This block heats a round steel knife to 230 °C and passes on the press force of 483 N. Datum: tool axis on the block's underside, z up.

- Knife below: 20 × 3 mm spigot, M5 screws at (±16, 0).
- Ejector in the knife: head 11.6 mm across, top at z = 5, rising another 6.5 mm.
- Carrier plate above, underside at z = 24: M6 threads at (±14, ±27), a 5 mm dowel bore on the axis. Ceramic spacers, 12 mm across and 10 mm long, go between; leave at least 3 mm of air.
- Two cartridge heaters, 10 × 60 mm. Leads leave to the right at y = ±13, z = 11; heaters must come out to the left.
- An M6 temperature probe from the rear.
- The knife stays centred as the block warms.
- Room: 42 mm radius; x = 38 on the right.
- 30 a year.

At 230 °C tempered aluminium loses strength, and its threads with it. Mild steel keeps both and grows at the same rate as the steel knife. It is milled from plate and blackened.

The block is 21 mm high, which leaves the 3 mm air gap. Its outline is a 76 mm circle with flats 64 mm apart, so the heater bores start square and the right-hand flat stays 6 mm from the limit.

Both bores are reamed right through at y = ±13. An M5 thread between them on the left takes one screw and washer to keep both heaters in.

The spacers sit in wells 7 mm deep, with M6 screws from below. A reamed hole on the axis takes a dowel to the carrier, so the block grows evenly about it. This hole is reamed in the same set-up as the knife's seat. A 12.5 mm well ends at z = 11.5 and stops the ejector there.

CAD program (CadQuery, mm):

```python
"""Heater block."""

import cadquery as cq

COARSE = {3: 0.5, 4: 0.7, 5: 0.8, 6: 1, 8: 1.25}
CLEAR = {3: 3.4, 4: 4.5, 5: 5.5, 6: 6.6, 8: 9}
LEAD_IN = 0.4
DRILL_POINT = 0.3
DOWEL = 5


def corners(a, b):
    return [(-a, -b), (a, -b), (a, b), (-a, b)]


def pilot(d, depth):
    """Diameter and full depth of the drill that goes before the tap."""
    return round(d - COARSE[d] + 0.01, 1), depth + 2.5 * COARSE[d]


def tapped_hole(mouth, way, d, depth):
    """The space of a tapped hole that runs from its mouth along an axis."""
    drill_d, drill_depth = pilot(d, depth)
    plane = cq.Plane(origin=mouth, xDir=way, normal=(way[1], way[2], way[0]))
    return (
        cq.Workplane(plane)
        .polyline([
            (0, 0),
            (0, d / 2),
            (depth, d / 2),
            (depth, drill_d / 2),
            (drill_depth, drill_d / 2),
            (drill_depth + DRILL_POINT * drill_d, 0),
        ])
        .close()
        .revolve(360, (0, 0, 0), (1, 0, 0))
    )


SPIGOT_H = 3
PUNCH_SPIGOT = 20
BLOCK_H = 21
HEAD_AIR = 3  # with this gap and the ceramic spacers, a block at 230 C leaves the carrier plate at 115 C
HEAD_SPACER = (12, 6.4, 10)  # outside, bore, length
PUNCH_AT = [(-16, 0), (16, 0)]
EJECTOR_HEAD_T = 2
EJECTOR_TRAVEL = 6.5
EJECTOR_WELL_D = 12.5
BLOCK_D, BLOCK_FLAT = 76, 32
HEATER_D = 10
HEATER_Y = 13
HEATER_Z = 11
BLOCK_AT = corners(14, 27)

heater = (
    cq.Workplane("XY")
    .circle(BLOCK_D / 2)
    .extrude(BLOCK_H)
    .intersect(cq.Workplane("XY").box(2 * BLOCK_FLAT, 2 * BLOCK_D, BLOCK_H, centered=(True, True, False)))
)

# Heater bores, with a lead-in on the -X side
heater_bores = (
    cq.Workplane("YZ", origin=(-BLOCK_FLAT, 0, 0))
    .pushPoints([(-HEATER_Y, HEATER_Z), (HEATER_Y, HEATER_Z)])
    .circle(HEATER_D / 2)
    .extrude(2 * BLOCK_FLAT)
)
heater = heater.cut(heater_bores).faces("<X").edges("%CIRCLE").chamfer(LEAD_IN)

# Screw holes, with spacer wells above and room for the heads below
heater = (
    heater.faces(">Z")
    .workplane(origin=(0, 0, BLOCK_H))
    .pushPoints(BLOCK_AT)
    .cboreHole(CLEAR[6], HEAD_SPACER[0] + 0.5, HEAD_SPACER[2] - HEAD_AIR)
)
heater = heater.cut(cq.Workplane("XY").pushPoints(BLOCK_AT).circle(11 / 2).extrude(6.5))

# Punch seat, ejector well and dowel bore on the centre line
seat_top = SPIGOT_H + 0.5
well_top = SPIGOT_H + EJECTOR_HEAD_T + EJECTOR_TRAVEL
centre_bore = (
    cq.Workplane("XZ")
    .polyline([
        (0, 0),
        (PUNCH_SPIGOT / 2 + LEAD_IN, 0),
        (PUNCH_SPIGOT / 2, LEAD_IN),
        (PUNCH_SPIGOT / 2, seat_top),
        (EJECTOR_WELL_D / 2, seat_top),
        (EJECTOR_WELL_D / 2, well_top),
        (DOWEL / 2, well_top),
        (DOWEL / 2, BLOCK_H - LEAD_IN),
        (DOWEL / 2 + LEAD_IN, BLOCK_H),
        (0, BLOCK_H),
    ])
    .close()
    .revolve(360, (0, 0, 0), (0, 1, 0))
)
heater = heater.cut(centre_bore)

# Tapped holes for the heater retainer, the probe and the punches
heater = heater.cut(tapped_hole((-BLOCK_FLAT, 0, HEATER_Z), (1, 0, 0), 5, 8))
heater = heater.cut(tapped_hole((0, BLOCK_D / 2, HEATER_Z), (0, -1, 0), 6, 11))
for x, y in PUNCH_AT:
    heater = heater.cut(tapped_hole((x, y, 0), (0, 0, 1), 5, 10))

result = heater
```
